- One half of the switch box on a scroll saw's arm. It also carries the blower's air outlet.
- Datum: the arm's front pivot, on the saw's mid-plane; positions are back, up.
- Other half: meets it at the mid-plane, joined by M4 screws at 3, 56.5; 129.5, 89.5; and 141, 61.5.
- Arm: 15 to each side; M4 screws into it at 35, −13 and 134, 17.5. Screws with 10 mm washers at 76, −13.5 and 76, 16 stand on its side. The support at its front has posts 18 to each side, which reach back to 10.5 and up to 46.5.
- Lid: rises 17 degrees backward from 28, 73; 89 long, seats 23.7 from the mid-plane. Its 3.5 mm tapping screws are 12.5 and 81 along, 11 below its plane.
- Air block: 16 wide, inside at 52, 42; an M10 elbow screws into it from outside and must not turn it.
- Wire cover, 33 wide from 11 to 39 up and narrowing to 13 at 55.5, enters from behind as far as 153.
- A foot holder reaches 6.5 behind the pivot.
- Mains inside; 2,000 a year.

Mains switchgear and an open, ribbed shape point to an injection moulding in flame-retardant ABS. It is parted at the rim where the halves meet, with a 2.5 mm wall and 1 degree of draft on its sides.

The outside has two levels. It is 20.5 mm from the mid-plane beside the arm and 26 mm where the lid and switch need width, with a 45 degree slope between them. The wall is 4.1 mm thick at the slope, so it cools more slowly there and may sink. The inner slope should move out by 2.2 mm and start 19.2 mm from the mid-plane instead of 18, where it meets the side wall without an undercut. The faces are then 3.55 mm apart in plan, and 3.55 × cos 45° = 2.5 mm of wall. The lower part starts 14 mm behind the pivot, which clears the foot holder.

Bosses reach in to the arm and to the other half, so tightening the screws does not bend the wall. Holes of 12.5 mm clear the washers on the arm.

A 10.2 mm hole passes the elbow's thread. Two ribs, 4 mm high and about 16.2 mm apart, hold the air block while the elbow is screwed in.

The model, in FreeCAD:

```python
"""Far box. It is drawn with y up and mirrored at the end: in the result x runs back from the arm's front pivot, y down, and z out from the mid-plane."""

import math
import FreeCAD as App
import Part
from FreeCAD import Vector

BEAM_W = 30
BEAM_START = 66
SUPPORT_SCREWS = [(76, -13.5), (76, 16)]
BOX_SCREWS = [(35, -13), (134, 17.5)]
COVER_START = 153
COVER_SECTION = [(16.5, 11), (16.5, 39), (6.5, 55.5)]
SUPPORT_TOP = 46.5
BOX_WALL, BOX_PANEL, BOX_FACE, BOX_ROUND, BOX_ROUND_R = 2.5, 20.5, 26, Vector(38, 40, 0), 34.5
BOX_BOLTS = [((3, 56.5), BOX_PANEL), ((129.5, 89.5), BOX_FACE), ((141, 61.5), BOX_FACE)]  # place, seat
LID_SLOPE = 17
LID_L = 89
LID_SKIRT = 17
LID_SEAT = 23.7
LID_SCREWS = [(12.5, -11), (81, -11)]
AIR_BLOCK = (52, 42)
AIR_BLOCK_W = 16
CORNER_R = 0.001  # least radius of an inner corner, so that its draft can start as a cone


def polar(radius, angle):
    return Vector(radius * math.cos(math.radians(angle)), radius * math.sin(math.radians(angle)), 0)


def rounded(corners):
    """Edges through corners (x, y) or (x, y, radius), from a sharp first one to a sharp last one."""
    points = [Vector(c[0], c[1], 0) for c in corners]
    edges = []
    last = points[0]
    for i in range(1, len(points)):
        point = points[i]
        if len(corners[i]) == 2 or i == len(points) - 1:
            edges.append(Part.LineSegment(last, point).toShape())
            last = point
            continue
        radius = corners[i][2]
        back = (points[i - 1] - point).normalize()
        ahead = (points[i + 1] - point).normalize()
        middle = (back + ahead).normalize()
        cos = back.dot(middle)
        sin = math.sqrt(1 - cos * cos)
        start = point + back * (radius * cos / sin)
        end = point + ahead * (radius * cos / sin)
        edges.append(Part.LineSegment(last, start).toShape())
        edges.append(Part.Arc(start, point + middle * (radius / sin - radius), end).toShape())
        last = end
    return edges


def outline(corners):
    """A face through corners (x, y) or (x, y, radius), the first of them sharp."""
    return Part.Face(Part.Wire(rounded(corners + corners[:1])))


def heading(a, b):
    return math.atan2(b.y - a.y, b.x - a.x)


def inward(angle):
    return Vector(-math.sin(angle), math.cos(angle), 0)


def section(face, by, z):
    """The outline of face moved in and up to height z, with arcs around its inner corners."""
    curves = []  # start, middle and end of each edge, counterclockwise
    for edge in face.OuterWire.OrderedEdges:
        first, last = edge.ParameterRange
        curves.append([edge.valueAt(t) + Vector(0, 0, z) for t in (first, (first + last) / 2, last)])
    for curve, after in zip(curves, curves[1:] + curves[:1]):
        if min(curve[2].distanceToPoint(p) for p in (after[0], after[2])) > 1e-4:
            curve.reverse()
    if sum(a.x * m.y - a.y * m.x + m.x * b.y - m.y * b.x for a, m, b in curves) < 0:
        curves = [curve[::-1] for curve in reversed(curves)]

    corners = []  # at the end of each edge: one point, or three on an arc
    for (a, m, b), (c, n, d) in zip(curves, curves[1:] + curves[:1]):
        u = inward(2 * heading(m, b) - heading(a, b))
        v = inward(2 * heading(c, n) - heading(c, d))
        if u.x * v.y - u.y * v.x < -1e-3:
            corners.append((b + u * by, b + (u + v).normalize() * by, b + v * by))
        else:
            corners.append((b + (u + v) * (by / (1 + u.dot(v))),))

    edges = []
    for (a, m, b), before, after in zip(curves, corners[-1:] + corners[:-1], corners):
        if abs(math.sin(heading(a, m) - heading(a, b))) < 1e-6:
            edges.append(Part.LineSegment(before[-1], after[0]).toShape())
        else:
            edges.append(Part.Arc(before[-1], m + inward(heading(a, b)) * by, after[0]).toShape())
        if len(after) == 3:
            edges.append(Part.Arc(*after).toShape())
    return Part.Wire(edges)


def drafted(face, start, end, draft):
    """A face extruded from height start to end, narrowing as it goes."""
    narrowing = abs(end - start) * math.tan(math.radians(draft))
    return Part.makeLoft([section(face, CORNER_R, start), section(face, narrowing, end)], True, True)


def post(at, radius, start, end, draft=1.5):
    """A round post from height start to end, narrowing as it goes."""
    height = abs(end - start)
    tip = radius - height * math.tan(math.radians(draft))
    return Part.makeCone(radius, tip, height, Vector(at[0], at[1], start), Vector(0, 0, 1 if end > start else -1))


def bores(places, d):
    return [Part.makeCylinder(d / 2, 40, Vector(x, y, -5)) for x, y in places]


def on_lid(along, up, *radius):
    at = BOX_ROUND + polar(BOX_ROUND_R + up, 90 + LID_SLOPE) + polar(along, LID_SLOPE)
    return (at.x, at.y, *radius)


def box_outline(low):
    start = BOX_ROUND + polar(BOX_ROUND_R, 90 + LID_SLOPE)
    middle = BOX_ROUND + polar(BOX_ROUND_R, 210)
    end = BOX_ROUND + polar(BOX_ROUND_R, -40)
    edges = [Part.Arc(start, middle, end).toShape()]
    edges += rounded([(end.x, end.y), (69, 22.5, 6), (159, 22.5), (159, 56, 18), on_lid(123, 0, 18), (start.x, start.y)])
    side = Part.Face(Part.Wire(edges))
    if low:
        side = side.fuse([
            outline([(14, 30), (14, -27, 5), (BEAM_START, -27, 1), (BEAM_START + 1, -22.5, 1), (126, -22.5, 4), (159, 18), (159, 30)]),
            outline([(-4, SUPPORT_TOP + 0.3), (20, SUPPORT_TOP + 0.3), (27, 72), (-4, 64.5, 4)]),
        ]).removeSplitter().Faces[0]
    return side


def inside(face, by):
    if not by:
        return face
    return face.makeOffset2D(-by, join=2).Faces[0]


def box_body(inset):
    """The outside of a half of the switch box, or the room that lies so far inside it."""
    pocket = outline([
        on_lid(0.5 - inset, 10),
        on_lid(0.5 - inset, -LID_SKIRT - 0.5 - inset, 4 + inset),
        on_lid(LID_L + 0.5 + inset, -LID_SKIRT - 0.5 - inset, 4 + inset),
        on_lid(LID_L + 0.5 + inset, 10),
    ])
    return (
        drafted(inside(box_outline(True), inset), 0, BOX_PANEL - inset, 1)
        .fuse(drafted(inside(box_outline(False), 0.6 + 1.3 * inset), BOX_PANEL - inset, BOX_FACE - inset, 45))
        .cut(drafted(pocket, BOX_FACE + 1, LID_SEAT - inset, 3))
    )


def box_openings():
    """Room for the beam and the support, the support's posts, the beam cover, and the switch and the potentiometer."""
    (y, low), (_, eave), (ridge, top) = COVER_SECTION
    cover = [(low - 0.3, -1), (top + 0.6, -1), (top + 0.3, ridge + 0.2), (eave + 0.2, y + 0.3), (low, y + 0.3)]
    cover = [Vector(COVER_START - 5, *c) for c in cover]
    return [
        drafted(outline([(-15, -35), (170, -35), (170, 38), (100, 38), (100, 30), (14, 30), (14, 47.1), (-15, 47.1)]), -1, BEAM_W / 2 + 0.3, 1),
        drafted(outline([(-15, 20), (11.3, 20), (11.3, 47.15), (-15, 47.15)]), -1, 18.3, 1),
        Part.Face(Part.makePolygon(cover + cover[:1])).extrude(Vector(20, 0, 0)),
        drafted(outline([on_lid(8, -6), on_lid(85, -6), on_lid(85, 6), on_lid(8, 6)]), -1, 14, 1),
    ]


def rib(x, y, length, width, start, end, draft):
    """An upright rib with round ends, length between their centres, narrowing from height start to end."""
    tip = width / 2 - abs(end - start) * math.tan(math.radians(draft))
    y -= length / 2
    corners = [
        Vector(x - width / 2, y, start),
        Vector(x + width / 2, y, start),
        Vector(x + tip, y, end),
        Vector(x - tip, y, end),
    ]
    web = Part.Face(Part.makePolygon(corners + corners[:1])).extrude(Vector(0, length, 0))
    return web.fuse([post((x, at), width / 2, start, end, draft) for at in (y, y + length)])


def box_half():
    half = box_body(0).cut(box_body(BOX_WALL))
    for opening in box_openings():
        half = half.cut(opening)
    for at in BOX_SCREWS:
        half = half.fuse(post(at, 4.3, BOX_PANEL - 1, BEAM_W / 2))
    for at in LID_SCREWS:
        half = half.fuse(post(on_lid(*at), 3.6, LID_SEAT - 1, 15, 1))
    for at, seat in BOX_BOLTS:
        half = half.fuse(post(at, 5, seat - 1, 0, 1))
        half = half.cut(post(at, 2.45, seat + 1, -1, 0.55))
    half = half.cut(
        bores([on_lid(*at) for at in LID_SCREWS], 2.8)
        + bores(BOX_SCREWS, 4.5)
        + bores(SUPPORT_SCREWS, 12.5)
        + bores([AIR_BLOCK], 10.2)
    )
    for side in (-1, 1):  # ribs keep the air block from turning
        x = AIR_BLOCK[0] + side * (AIR_BLOCK_W / 2 + 1)
        half = half.fuse(rib(x, AIR_BLOCK[1], 20, 1.8, BOX_FACE - 1, BOX_FACE - BOX_WALL - 4, 1))
    return half.removeSplitter()


result = box_half().mirror(Vector(0, 0, 0), Vector(0, 1, 0))
Part.show(result)
```
